Where the lead leaves a small servo, three wires of 1.45 mm lie side by side and need a seal against splashes that also takes pulls and bends. Measured from the lead's axis, the moulded cover has a notch 5.6 mm wide from 1.6 mm below it to the joint with a metal case 2.6 mm above; the cover's wall there is 1.9 mm thick, and a sealing cord of 0.6 mm crosses the notch in a groove 0.73 mm wide and 0.43 mm deep, which starts 0.37 mm inside the outer face. Above the joint the cover's spigot, 0.8 mm thick and 1.8 mm high, stands in a recess of the case, whose wall is 1.05 mm thick there; the notch runs on up through the spigot. Just inside the case, 4.6 mm above the axis, lies the edge of a circuit board that should be held up in the same recess without rattling. The makers need 100,000 a year.

The piece must squeeze on every side at once, so it is moulded in NBR, which also stands grease.

Its neck is 5.9 mm wide and 0.15 mm over size at the notch's floor and at the joint, so closing the case compresses it all round. The cord's groove continues across the top of the neck. Without it the seal would have a gap at the notch. Behind the groove a tab rises 0.15 mm past the board's underside and presses the board up.

Flanges of 6.8 x 4.2 mm, each 1 mm thick, lie inside and outside the wall and take a pull in either direction. The three holes for the wires are 1.35 mm across, 0.1 mm tight, and run into each other. They grip the wires; how well they seal between them is to be tested.

Outside, a nose tapers from 6.3 to 5.6 mm in width and ends 5.1 mm from the case. It grows softer toward its tip, which spreads the bend in the wires.

The part in CadQuery (millimetres):

```python
"""Grommet. Origin: on the lead's axis, in the case's end face."""

import cadquery as cq

LENGTH = 40.5
BOTTOM_H = 8
FLOAT = 0.2
SPIGOT_L = 38.3
GLAND_W = 0.73
GLAND_H = 0.43
SPIGOT_H = 1.8
SPIGOT_WALL = 0.8
BOARD_Z = BOTTOM_H + SPIGOT_H + FLOAT
LEAD_Z, WIRE_D, WIRE_GRIP = 5.4, 1.45, 0.1
NOTCH_W, NOTCH_Z, GROMMET_SQUEEZE = 5.6, 3.8, 0.15
FLANGE_W, FLANGE_H, FLANGE_T = 6.8, 4.2, 1
NOSE_L, NOSE_W, NOSE_H, TIP_W, TIP_H, TIP_R = 5.1, 6.3, 3.7, 5.6, 2.8, 0.3


def ribbon():
    """The lead's way, square to x: a little tight on its three wires, to seal and to take a pull."""
    return (
        cq.Sketch()
        .rarray(WIRE_D, 1, 3, 1)
        .circle((WIRE_D - WIRE_GRIP) / 2)
        .reset()
        .rect(2 * WIRE_D, WIRE_D / 2)
        .clean()
    )


def rounded(width, height, radius):
    return cq.Sketch().rect(width, height).vertices().fillet(radius)


lip = (LENGTH - SPIGOT_L) / 2
wall = lip + SPIGOT_WALL + 0.05

flange = cq.Workplane("YZ").placeSketch(rounded(FLANGE_W, FLANGE_H, FLANGE_T)).extrude(FLANGE_T)

# tapered nose
nose = (
    cq.Workplane("YZ", origin=(FLANGE_T, 0, 0))
    .placeSketch(
        rounded(NOSE_W, NOSE_H, FLANGE_T),
        rounded(TIP_W, TIP_H, FLANGE_T).moved(cq.Location((0, 0, NOSE_L - FLANGE_T))),
    )
    .loft()
    .faces(">X")
    .edges()
    .fillet(TIP_R)
)

# the neck fills the notch and carries the gland across it; its tab presses the board into its recess
low = NOTCH_Z - LEAD_Z - GROMMET_SQUEEZE
seam = BOTTOM_H - LEAD_Z + GROMMET_SQUEEZE
tab = BOARD_Z - LEAD_Z + GROMMET_SQUEEZE
gland = BOTTOM_H - GLAND_H - LEAD_Z
neck = (
    cq.Workplane("XZ")
    .polyline(
        [
            (0, low),
            (0, seam),
            (GLAND_W - lip, seam),
            (GLAND_W - lip, gland),
            (-lip, gland),
            (-lip, tab),
            (-wall, tab),
            (-wall, low),
        ]
    )
    .close()
    .extrude(NOTCH_W / 2 + GROMMET_SQUEEZE, both=True)
)

# inner flange
inner_flange = (
    cq.Workplane("YZ", origin=(-wall, 0, 0))
    .placeSketch(rounded(FLANGE_W, FLANGE_H, FLANGE_T / 2))
    .extrude(-FLANGE_T)
)

lead = cq.Workplane("YZ").placeSketch(ribbon()).extrude(NOSE_L, both=True)

result = flange.union(nose).union(neck).union(inner_flange).cut(lead)
```
